- Carries a small aircraft's control modules above its 44.4 V power board, inside a closed body.
- Datum: the body's centre, x to the right, y forward.
- Below: four M3 threaded pillars at (±48, ±28) mm.
- On top, held by foam tape: an autopilot 54 x 72 mm at the centre, and two modules 18 x 36 mm centred at x = ±42 mm. Together they weigh 130 g. The autopilot holds gyros.
- Six signal leads, one from each arm at 0, 60, 120 degrees and so on, come up from below to the autopilot's lid. Other thin leads pass too, some with small plugs.
- Room: locknuts stand 88 mm from the centre in the six arm directions.
- Load: twice its weight in a hard landing, and rotor vibration.
- Quantity: 1,000 a year.

The plate lies over live contacts, so it should insulate. Phenolic laminate does, and at 2 mm it is stiff enough for 130 g on four pillars. It is routed from sheet, which needs no mould for a flat part.

The outline is a hexagon 150 mm across flats with 12 mm corner radii. Its corners reach 85 mm from the centre, inside the ring of locknuts.

Six slots, 30 x 10 mm, lie across the arm directions at 62 mm radius, so that each lead rises beside its own arm and a small plug passes through. Their inner edges are 57 mm out, 6 mm clear of the side modules, and 8 mm of plate remains outside them. The four 3.4 mm screw holes fall between the slots.

CAD program (OpenSCAD, mm):

```openscad
// Deck.

$fn = 96;
eps = 0.01;

ARMS = [0:5];
M3_CLEAR = 3.4;
BOARD_SCREWS = [for (sx = [-1, 1], sy = [-1, 1]) [sx * 48, sy * 28]];
DECK_AF = 150;
DECK_T = 2;
DECK_SLOT_R = 62;
DECK_SLOT = [30, 10];
DECK_CORNER_R = 12;

// A regular polygon with a flat toward +x.
module regular(sides, across_flats) {
    rotate(180 / sides)
        circle(d = across_flats / cos(180 / sides), $fn = sides);
}

// A slot along y, sized [overall length, width].
module slot(size) {
    hull()
        for (s = [-1, 1])
            translate([0, s * (size[0] - size[1]) / 2])
                circle(d = size[1]);
}

module deck() {
    difference() {
        linear_extrude(DECK_T)
            offset(r = DECK_CORNER_R)
                offset(delta = -DECK_CORNER_R)
                    regular(6, DECK_AF);

        translate([0, 0, -eps])
            linear_extrude(DECK_T + 2 * eps) {
                for (k = ARMS)
                    rotate(60 * k)
                        translate([DECK_SLOT_R, 0])
                            slot(DECK_SLOT);
                for (p = BOARD_SCREWS)
                    translate(p)
                        circle(d = M3_CLEAR);
            }
    }
}

deck();
```
